An AC magnet lets go a little 100 times a second as its flux passes zero. Please design the conducting loop that delays the flux in part of a pole, so that some pull always remains. Each magnet has two, which makes 400,000 a year.

The part of the pole to be enclosed is 12 mm wide and 2.4 high. On its inner side is a slot 1.5 mm wide and 1.8 deep from the pole face; the outer side is free. A groove 0.8 wide and 0.4 deep runs across that outer side, centred 1.05 mm below the pole face, for locking the loop.

The opposite pole strikes the face at each closing and must never touch the loop. It must not work loose under this hammering.

The loop only works if its resistance is low, so it is copper and one closed piece: blanked and pierced from sheet, with no joint to braze or crack.

The eye is 12.3 by 2.5 mm, an easy fit over the 12 by 2.4 pole. The sides are 1.3 wide, which leaves 0.2 in the slot. At 1.5 thick, the ring lies 0.3 mm below the pole face when it rests on the slot's floor, so the opposite pole can't hit it.

To lock it, a 4 mm length of the outer side is dented inward once the ring is in place. This pushes a lug 0.8 wide into the pole's groove. The dent moves copper but doesn't cut the loop. The outer corners have a 0.8 mm radius.

The part in CadQuery (millimetres):

```python
"""Shading ring."""

import cadquery as cq

SLIP = 0.1
STACK = 12
SHADED = 2.4
RING_T = 1.5
RING_W = 1.3
RING_LUG = 0.4

RING_EYE = (STACK + 0.3, SHADED + SLIP)

staked = True

# A flat stamping with rounded corners
ring = (
    cq.Workplane("YZ")
    .rect(*(size + 2 * RING_W for size in RING_EYE))
    .extrude(RING_T)
    .edges("|X")
    .fillet(0.8)
)
ring = ring.cut(cq.Workplane("YZ").rect(*RING_EYE).extrude(RING_T))

if staked:
    lug = cq.Workplane("XY").box(2 * RING_LUG, STACK / 3, 2 * RING_LUG)
    ring = ring.union(lug.translate((RING_T / 2, 0, SHADED / 2)))
    ring = ring.cut(lug.translate((RING_T / 2, 0, SHADED / 2 + RING_W)))

result = ring
```
